Two of a toy drone's four rotors turn clockwise, seen from above. This is their propeller. Datum: rotor axis, and z 0 at the shoulder of the drive spigot; mm.
- Spigot: 4.2 across with two flats 3.2 apart, 1.25 high. A 1.7×6 screw with a 3.2 head enters it from above, along the axis.
- Lift 0.31 N in hover at 5,000 rpm on 3.8 mN m, and 0.46 N at 6,100 rpm.
- A guard rim begins at radius 68. Its screw and spokes lie below z -6 near the hub, and the spokes rise to z -3.5 under the blade tips.
- Blades will hit furniture and fingers.
- A user must be able to tell it from the anticlockwise propeller by touch. The matching arms carry a small pip.
- 200,000 a year.

Blades that hit things should bend, so the propeller is one polypropylene moulding, parted along the blades' mean surface.

Two blades reach a radius of 62 mm, 6 mm short of the guard. They are widest near the hub, 17.6 mm, and narrow to 10.4 mm at the tip. Thickness falls from about 1.5 to 0.9 mm. The straight leading edge is high, and the trailing corner hangs about 4.4 mm below the shoulder, clear of the spokes.

The hub's socket fits the spigot's flats with 0.1 mm of play, so the flats carry the torque and the screw only holds the hub down. Its head sinks into a counterbore, over a 1.1 mm floor. This floor rests on the spigot's end, which keeps the hub 0.05 mm off the shoulder.

A pip 0.3 mm high sits under each blade. One alone would mark the propeller but unbalance it.

The model, in CadQuery:

```python
"""Propeller CW. The spigot's shoulder, z 0 in the brief, is at z 74.55 here."""

import math
import cadquery as cq

SEAM = 52  # a level well below the blades, from which their plan is extruded
DRAFT = 1.5
HUB_TOP, HUB_RING, HUB_BOTTOM, HUB_D = 81, 78.5, 74.6, 7.6
PROP_R = 62
BLADE_LEAD = (4.1, 5.8)  # y of the leading edge at hub and tip
BLADE_NECK, BLADE_CORNER, BLADE_TIP = (4.3, -4.1), (13, -13.2), -4.6  # the trailing edge
BLADE_TIP_R = 2.5
BLADE_Z, BLADE_SWEEP = 79.2, 20  # mean surface at the leading edge, and its half width
BLADE_ROWS = [(0, 0, 0, 1.6), (5, 0.02, 0.005, 1.7), (8, 0.16, 0.035, 1.3), (12, 0.13, 0.022, 1.1), (36, 0.12, 0.021, 0.9), (76, 0.09, 0.013, 0.85)]
PIP_D = 1.6
PIP_H = 0.3
BLADE_PIP = (16, 1)
CLEAR_D = 1.9
SINK_D = 3.5
SLEEVE_D, KEY_D, KEY_FLATS, KEY_H = 5.8, 4.2, 3.2, 1.2
HUB_SEAT = 76.9  # of the propeller's screw


def tan(degrees):
    return math.tan(math.radians(degrees))


def post(x, y, z0, z1, d, draft=DRAFT):
    """A round boss or core pin that tapers from z0 to z1, where it is d across."""
    high = abs(z1 - z0)
    base = cq.Plane(origin=(x, y, z0), xDir=(0.6, 0.8, 0), normal=(0, 0, z1 - z0))
    if draft:
        solid = cq.Solid.makeCone(d / 2 + high * tan(draft), d / 2, high)
    else:
        solid = cq.Solid.makeCylinder(d / 2, high)
    return cq.Workplane(obj=solid.moved(cq.Location(base)))


def under_blade(share):
    """What lies under one blade's twisted mean surface, raised by a share of the blade's thickness."""
    net, degree, steps = [], len(BLADE_ROWS) - 1, 40
    for i in range(steps + 1):
        u = i / steps
        # Bezier blend of the rows, from hub to tip
        weights = [math.comb(degree, k) * u**k * (1 - u) ** (degree - k) for k in range(degree + 1)]
        x, slope, camber, thick = [sum(w * v for w, v in zip(weights, column)) for column in zip(*BLADE_ROWS)]
        line = []
        for j in range(-10, 11):
            y = BLADE_SWEEP * j / 10
            drop = BLADE_LEAD[0] - y
            line.append(cq.Vector(x, y, BLADE_Z + share * thick - slope * drop - camber * drop**2))
        net.append(line)
    surface = cq.Face.makeSplineApprox(net, tol=1e-4, minDeg=3, maxDeg=8)
    return cq.Workplane(obj=cq.Solid.extrudeLinear(surface, cq.Vector(0, 0, -SEAM)))


def blades():
    """Both blades of the propeller that turns anticlockwise."""
    blade = (
        cq.Workplane("XY", origin=(0, 0, SEAM))
        .polyline([(1, BLADE_NECK[1]), BLADE_NECK, BLADE_CORNER, (PROP_R, BLADE_TIP), (PROP_R, BLADE_LEAD[1]), (1, BLADE_LEAD[0])])
        .close()
        .extrude(HUB_TOP - SEAM + 2)
        .edges("|Z")
        .edges(">X")
        .fillet(BLADE_TIP_R)
        .intersect(under_blade(0.5))
        .cut(under_blade(-0.5))
    )
    return (
        cq.Workplane("XY", origin=(0, 0, BLADE_Z))
        .box(2, 2 * BLADE_LEAD[0], BLADE_ROWS[0][3])
        .union(blade)
        .union(blade.rotate((0, 0, 0), (0, 0, 1), 180))
    )


def hub_key(grow):
    base = cq.Workplane("XY", origin=(0, 0, HUB_BOTTOM))
    flats = base.rect(2 * KEY_D, KEY_FLATS + 2 * grow).extrude(KEY_H)
    return base.circle(KEY_D / 2 + grow).extrude(KEY_H).intersect(flats)


def make_propeller_ccw():
    return (
        post(0, 0, HUB_RING, HUB_TOP, HUB_D, 0)
        .faces(">Z")
        .edges()
        .fillet(0.3)
        .union(post(0, 0, HUB_RING, HUB_BOTTOM, SLEEVE_D + 0.1, 1))
        .union(blades())
        .cut(hub_key(0.05))
        .cut(post(0, 0, HUB_TOP, HUB_SEAT, SINK_D + 0.1))
        .cut(post(0, 0, HUB_BOTTOM, HUB_TOP, CLEAR_D, 0))
    )


def blade_pips():
    """One under each clockwise blade, so that the propeller stays in balance."""
    x, y = BLADE_PIP
    pip = (
        post(x, y, BLADE_Z + 1, BLADE_Z - 3, PIP_D)
        .intersect(under_blade(-0.2))
        .cut(under_blade(-0.5).translate((0, 0, -PIP_H)))
        .mirror("XZ")
    )
    return [pip.rotate((0, 0, 0), (0, 0, 1), turn) for turn in (0, 180)]


propeller = make_propeller_ccw().mirror("XZ")
for pip in blade_pips():
    propeller = propeller.union(pip)

result = propeller
```
